This spring lifts a 0.5 N strut nut against the lips of its channel and holds it there until a bolt is started. One goes in each nut, 1,000,000 a year, and it has to be cheap.

Heights are from the channel's floor, on which the spring's foot stands loose. The nut's seat for the spring is at 21.4 mm in use and at 18.4 mm while the fitter turns the nut. Push at least 5 N at the first height and need no more than 15 N at the second.

The seat is a flat-floored groove, 18.6 mm across outside, round a ring of 15.6 mm diameter. The ring stands 2.6 mm down from that floor and ends in a 0.5 mm lead-in. The spring must stay on it unaided, at any clock position. The nut is set by a quarter turn clockwise, seen from above.

A 12.7 mm bolt runs down the middle, and everything enters through a 22.2 mm slot. Expect occasional damp.

A round coil leaves the bolt's path clear: 1.0 mm wire on a 16.5 mm mean diameter is 15.5 mm inside and 17.5 mm outside. With 3.5 open turns the rate is 79,300 / (8 x 16.5³ x 3.5) = 0.63 N/mm. A free length of 36.9 mm then gives 9.8 N in use and 11.7 N while turning, inside both limits.

Each end has 1.25 closed turns. At the foot they let the spring stand, and at the top they wrap the ring, taking up 2.3 mm of its 2.6 mm height. All the turns are drawn at one diameter; the coiler winds the top ones 0.8 mm smaller so that they grip. The coil is left-handed, so drag at the foot tightens it on the ring during the clockwise turn.

It is coiled from pre-galvanised hard-drawn wire, which resists damp without pickling or plating afterwards.

CAD program (CadQuery, mm):

```python
"""Spring. At its free length, as sold; the channel gives it its preload."""

import cadquery as cq

WIRE, COIL_D = 1, 16.5
CLOSED_ARC, CLOSED_PITCH = 450, 1.05
OPEN_ARC, OPEN_PITCH = 1260, 9.5
RUNS = [(CLOSED_ARC, CLOSED_PITCH), (OPEN_ARC, OPEN_PITCH), (CLOSED_ARC, CLOSED_PITCH)]

angle, z = 0, WIRE / 2
spring = cq.Workplane("XY")
for arc, pitch in RUNS:
    run = cq.Wire.makeHelix(pitch, pitch * arc / 360, COIL_D / 2, lefthand=True)
    coil = (
        cq.Workplane("XZ")
        .center(COIL_D / 2, 0)
        .circle(WIRE / 2)
        .sweep(cq.Workplane(obj=run), isFrenet=True)
        .rotate((0, 0, 0), (0, 0, 1), angle)
        .translate((0, 0, z))
    )
    spring = spring.union(coil)
    angle, z = angle - arc, z + pitch * arc / 360

result = spring
```
